A touch screen on a classroom robot bench needs a housing front that holds it for a standing user, leaning back 20 to 30°. Measure from the front lower edge, at mid-width, on the deck. The screen's bezel is 300 × 210 mm, its body behind is 268 × 178 × 35 mm, and M3 threads sit at 286 × 196 mm; it weighs 1.6 kg. The 12 mm deck has 4.5 mm holes at x = ±125 mm, 15 mm back, reached from below. A removable back plate stands 168 mm back, with 4.5 mm holes at x = ±125 mm, 322 mm up. Side sheets 1.5 mm thick close both ends. The whole console has 336 mm of width and 198 mm of depth. Students may push it with 100 N. Fifty are needed a year.

One folded strip can make the foot, the knee, the sloping face, the top and the lip for the back plate. I cut it from 1.5 mm steel, 325 mm wide, so that the two side sheets bring the console to 328 mm. At 50 a year, laser and press brake need no tooling of their own.

The front rises 75 mm, then leans back 112 mm over the next 262 mm, which is 23°. That slope is 285 mm long and takes the 210 mm bezel with flat metal above and below. The opening is 270 × 180 mm, 1 mm clear of the screen's body all round, with four 3.4 mm holes for its screws.

All four bends turn the same way. The foot's 25 mm lip has two 5.4 mm holes for clinch nuts, so the console is screwed down from under the deck. The rear lip has two 3.2 mm holes for tapping screws. The sides are welded on to stiffen the strip against a push, and the whole is powder coated afterwards.

The model, in CadQuery:

```python
"""Console front."""

import cadquery as cq

CLEARANCE = {3: 3.4, 4: 4.5, 5: 5.5, 6: 6.6, 8: 9}
SHEET = 1.5
BEND = 1.5
TAPPING_PILOT = 3.2
CONSOLE_WIDTH = 328
CONSOLE_DEPTH = 168
CONSOLE_HEIGHT = 337
CONSOLE_KNEE = 75
CONSOLE_SETBACK = 112
CONSOLE_LIP = 25
SCREEN_BODY = (268, 178, 35)
SCREEN_UP = 146
SCREEN_SCREWS = (286, 196)


def corners(across_x, across_y):
    return [(i * across_x / 2, j * across_y / 2) for i in (-1, 1) for j in (-1, 1)]


CLINCH = {4: (5.4, 7.9, 2), 6: (8.7, 11, 4)}  # self-clinching nuts: hole, body, height


def bent_strip(points, width):
    """A bent strip of sheet from the (y, z) corners of its outside; it turns left at each of them."""
    outer = [cq.Vector(y, z, 0) for y, z in points]
    ways = [(b - a).normalized() for a, b in zip(outer, outer[1:])]
    inward = [cq.Vector(-w.y, w.x, 0) for w in ways]
    mitres = [inward[0], *((a + b) * (1 / (1 + a.dot(b))) for a, b in zip(inward, inward[1:])), inward[-1]]
    inner = [(p + m * SHEET).toTuple()[:2] for p, m in zip(outer, mitres)]
    strip = (
        cq.Workplane("YZ", origin=(-width / 2, 0, 0))
        .polyline([*points, *inner[::-1]])
        .close()
        .extrude(width)
    )
    for bends, radius in ((points[1:-1], BEND + SHEET), (inner[1:-1], BEND)):
        edges = [strip.edges(cq.selectors.NearestToPointSelector((0, y, z))).val() for y, z in bends]
        strip = strip.newObject(edges).fillet(radius)
    return strip


CONSOLE_OUTLINE = [
    (CONSOLE_DEPTH, CONSOLE_HEIGHT - CONSOLE_LIP),
    (CONSOLE_DEPTH, CONSOLE_HEIGHT),
    (CONSOLE_SETBACK, CONSOLE_HEIGHT),
    (0, CONSOLE_KNEE),
    (0, 0),
    (CONSOLE_LIP, 0),
]
CONSOLE_INSIDE, CONSOLE_BOLTS, LIP_HOLE, CLINCH_HOLE = CONSOLE_WIDTH - 2 * SHEET, (-125, 125), 15, CLINCH[4][0]
SLOPE = cq.Vector(0, CONSOLE_SETBACK, CONSOLE_HEIGHT - CONSOLE_KNEE).normalized()
SCREEN_PLACE = cq.Plane(
    origin=cq.Vector(0, 0, CONSOLE_KNEE) + SLOPE * SCREEN_UP,
    xDir=(1, 0, 0),
    normal=(0, -SLOPE.z, SLOPE.y),
)

screen_opening = (
    cq.Workplane(SCREEN_PLACE)
    .workplane(offset=-2 * SHEET)
    .placeSketch(cq.Sketch().rect(SCREEN_BODY[0] + 2, SCREEN_BODY[1] + 2).vertices().fillet(2))
    .extrude(4 * SHEET)
)
screen_screws = (
    cq.Workplane(SCREEN_PLACE)
    .workplane(offset=-2 * SHEET)
    .pushPoints(corners(*SCREEN_SCREWS))
    .circle(CLEARANCE[3] / 2)
    .extrude(4 * SHEET)
)

front = (
    bent_strip(CONSOLE_OUTLINE, CONSOLE_INSIDE)
    .cut(screen_opening)
    .cut(screen_screws)
    .copyWorkplane(cq.Workplane("XZ", origin=(0, CONSOLE_DEPTH, 0)))
    .pushPoints([(x, CONSOLE_HEIGHT - LIP_HOLE) for x in CONSOLE_BOLTS])
    .circle(TAPPING_PILOT / 2)
    .cutBlind(2 * SHEET)
    .copyWorkplane(cq.Workplane("XY"))
    .pushPoints([(x, LIP_HOLE) for x in CONSOLE_BOLTS])
    .circle(CLINCH_HOLE / 2)
    .cutBlind(2 * SHEET)
)

result = front
```
